All the torque of a walking robot's knee enters the shank through one level plate. Two upright ears stand on it and two side plates close its ends. Datum: a point directly below the knee axis in the leg's middle plane; x rearward, y sideways.

- Ears, 8 mm thick, centred at y = -19 and y = 29. Each has M4 threads at x = -36, -17 and 2, and 4 mm dowels standing 5 mm down at x = 10 and -27.
- Side plates with inner faces at y = ±48. Each has holes for M4 at x = -48, -24 and -2, and takes 4 mm dowels standing out 5 mm at x = 11 and -39.
- Cables for the lower leg pass down between the ears.
- Knee torque peaks at 110 N m, all of it through the ear at y = -19.
- Both ears must end up on one axis.
- Two a year.

The plate is 10 mm of milled 6061, anodised. That thickness leaves 3 mm above and below the 4 mm dowels in its edges.

The driven ear tries to tip on its foot. Turning about the front edge of the foot's flat, at x = -41, the hardest-worked M4 screw takes about 1.9 kN. The plate passes the torque on through edge dowels 50 mm apart. If one side plate took it all, each dowel would carry 110 / 0.05 = 2.2 kN, or 175 MPa in shear.

Alignment comes from the dowels. Each ear has one in a round hole and one in a slot along the ear, so both are held sideways and neither pair binds. The round holes have lead-ins on both faces, so the plate can be turned over for the other leg.

The cable opening is 50 × 34 mm with 8 mm corners, and lies between the ears with 4 and 2 mm to spare.

CAD program (CadQuery, mm):

```python
"""Shank top plate."""

import cadquery as cq

LEG_HALF = 48
PLATE = 8
PITCH = {3: 0.5, 4: 0.7, 5: 0.8, 8: 1.25}
CLEAR = {3: 3.4, 4: 4.5, 5: 5.5, 8: 9}
LEAD_IN = 0.4
PRESS = 0.01
SLIP = 0.01
PIN, PIN_L, PIN_OUT = 4, 14, 5              # dowels to ISO 2338: pressed into one plate, and standing so far out into the next
PIN_TIGHT = PIN - 2 * PRESS
PIN_FREE = PIN + 2 * SLIP
PIN_SLOT = 1                                # of two dowels the first lies in a hole, the second in a slot that leaves it so much each way along their line
TOP, BOTTOM = 17, -59                       # the plate lies level: its ends, edge screws and dowels along x
SCREWS = (-48, -24, -2)
DOWELS = (11, -39)
SHANK_TOP_T = 10
DRIVE_EAR_Y, PIVOT_EAR_Y = -15, 25                       # inner faces of the knee ears
EAR_SCREWS = (-36, -17, 2)
EAR_DOWELS = (10, -27)


def under_ears(xs):
    return [(x, y) for x in xs for y in (DRIVE_EAR_Y - PLATE / 2, PIVOT_EAR_Y + PLATE / 2)]


def edge_holes(m, depth):
    """Threads and dowel holes in both side edges of a cross plate."""
    screws = [(x, 0) for x in SCREWS]
    dowels = [(x, 0) for x in DOWELS]
    reach = PIN_L - PIN_OUT
    drills = (
        cq.Workplane("XZ", origin=(0, -LEG_HALF, 0))
        # blind threads, drilled three pitches deeper
        .pushPoints(screws).circle(m / 2).extrude(-depth)
        .pushPoints(screws).circle((m - PITCH[m]) / 2).extrude(-(depth + 3 * PITCH[m]))
        # blind holes for dowels, drilled deeper than they are reamed
        .pushPoints(dowels).circle(PIN_TIGHT / 2).extrude(-reach)
        .pushPoints(dowels).circle((PIN - 0.2) / 2).extrude(-(reach + 2))
    )
    return drills, drills.mirror("XZ")


cable_way = (
    cq.Workplane("XY")
    .box(50, 34, SHANK_TOP_T)
    .edges("|Z").fillet(8)
    .translate((-21, 6, 0))
)

plate = (
    cq.Workplane("XY")
    .box(TOP - BOTTOM, 2 * LEG_HALF, SHANK_TOP_T)
    .translate(((TOP + BOTTOM) / 2, 0, 0))
    .faces(">Z").workplane(origin=(0, 0, 0))
    # dowel holes with a lead-in at both faces
    .pushPoints(under_ears(EAR_DOWELS[:1])).hole(PIN_FREE)
    .edges("%CIRCLE").chamfer(LEAD_IN)
    # the second of two dowels: held across their line, and free along it
    .pushPoints(under_ears(EAR_DOWELS[1:]))
    .slot2D(2 * PIN_SLOT + PIN_FREE, PIN_FREE).cutThruAll()
    .pushPoints(under_ears(EAR_SCREWS)).hole(CLEAR[4])
    .cut(cable_way)
)
for drills in edge_holes(4, 9.5):
    plate = plate.cut(drills)

result = plate
```
